This cover seals a transformer's oil tank and carries its bushings. The opening is 1400 x 580 mm with a rim 60 mm wide, origin at its centre. The rim has 24 M12 holes: nine at 184 mm pitch along y = ±326, three at 163 mm pitch along x = ±736. Three 10 kV bushings at x = -300, 0 and 300, y = -170 each need a 74 mm hole and four M10 studs on a 123 mm circle. Four 400 V bushings, 1804 A each, stand at y = 216, x = -130 to 260. A switch neck M32 rises at (200, 0), and four instruments have M27 x 2 threads. Core and coils, about 2.2 t, hang from 60 mm wide stirrups at x = ±630, lifted by 15 mm ribs at x = ±675. Oil pressure reaches 0.3 bar; 40 a year are made.

Oil pressure bends the plate. Across 580 mm, 0.03 MPa gives 0.03 x 580² / 8 = 1261 N·mm per mm, and in 10 mm plate 76 MPa. The lid is a flat S235 plate, 1520 x 700 mm, laser cut and painted.

The lifting ribs stand only 7.5 mm clear of the stirrups, so the plate hardly bends when core and coils hang from it.

Magnetic steel round a single 1804 A conductor would heat up. The lid therefore has one opening, 530.2 x 130.2 mm, for a non-magnetic plate that holds all four 400 V bushings. The 10 kV bushings carry only tens of amperes and go straight through the steel.

The rim holes are 14 mm for M12, and the switch neck's hole is 33 mm. The instruments screw into threads cut in the lid itself, toward its four corners. Ten millimetres gives five turns of M27 x 2, enough for light fittings, and saves four welded sockets.

The model, in FreeCAD:

```python
"""Tank lid."""

from math import cos, radians, sin

import FreeCAD as App
import Part
from FreeCAD import Vector

TANK_L = 1400
TANK_W = 580
RIM_W = 60
LID_T = 10
LID_BOLTS = [((k - 4) * (TANK_L + 72) / 8, s * (TANK_W / 2 + 36)) for k in range(9) for s in (-1, 1)]
LID_BOLTS += [(s * (TANK_L / 2 + 36), k * (TANK_W + 72) / 4) for k in (-1, 0, 1) for s in (-1, 1)]
LV_PITCH, LV_BUSHING_Y, MV_BUSHING_Y, MV_BUSHING_X = 130, 216, -170, [-300, 0, 300]
INSERT = (530, 130)
MV_STUDS = [(61.5 * cos(radians(a)), 61.5 * sin(radians(a))) for a in (45, 135, 225, 315)]  # tank hole 24/250
LID_SOCKETS = [(560, -170), (560, 190), (-540, 190), (-540, -170)]
TAP_X = 200


def rounded_box(w, h, r, start, end, at=(0, 0)):
    """A box centred on a point in x and y, with its upright edges rounded."""
    box = Part.makeBox(w, h, end - start, Vector(at[0] - w / 2, at[1] - h / 2, start))
    upright = [e for e in box.Edges if e.BoundBox.ZLength > (end - start) / 2]
    return box.makeFillet(r, upright)


def holes(d, at):
    return [Part.makeCylinder(d / 2, LID_T + 2, Vector(x, y, -1)) for x, y in at]


def bushing_studs():
    return [(x + dx, MV_BUSHING_Y + dy) for x in MV_BUSHING_X for dx, dy in MV_STUDS]


lid = rounded_box(TANK_L + 2 * RIM_W, TANK_W + 2 * RIM_W, 20, 0, LID_T)
cuts = holes(14, LID_BOLTS)
cuts.append(rounded_box(INSERT[0] + 0.2, INSERT[1] + 0.2, 20.1, -1, LID_T + 1, (LV_PITCH / 2, LV_BUSHING_Y)))
cuts += holes(74, [(x, MV_BUSHING_Y) for x in MV_BUSHING_X])  # tank hole 24/250
cuts += holes(10.1, bushing_studs())
cuts += holes(27, LID_SOCKETS)
cuts += holes(33, [(TAP_X, 0)])

result = lid.cut(cuts)
Part.show(result)
```
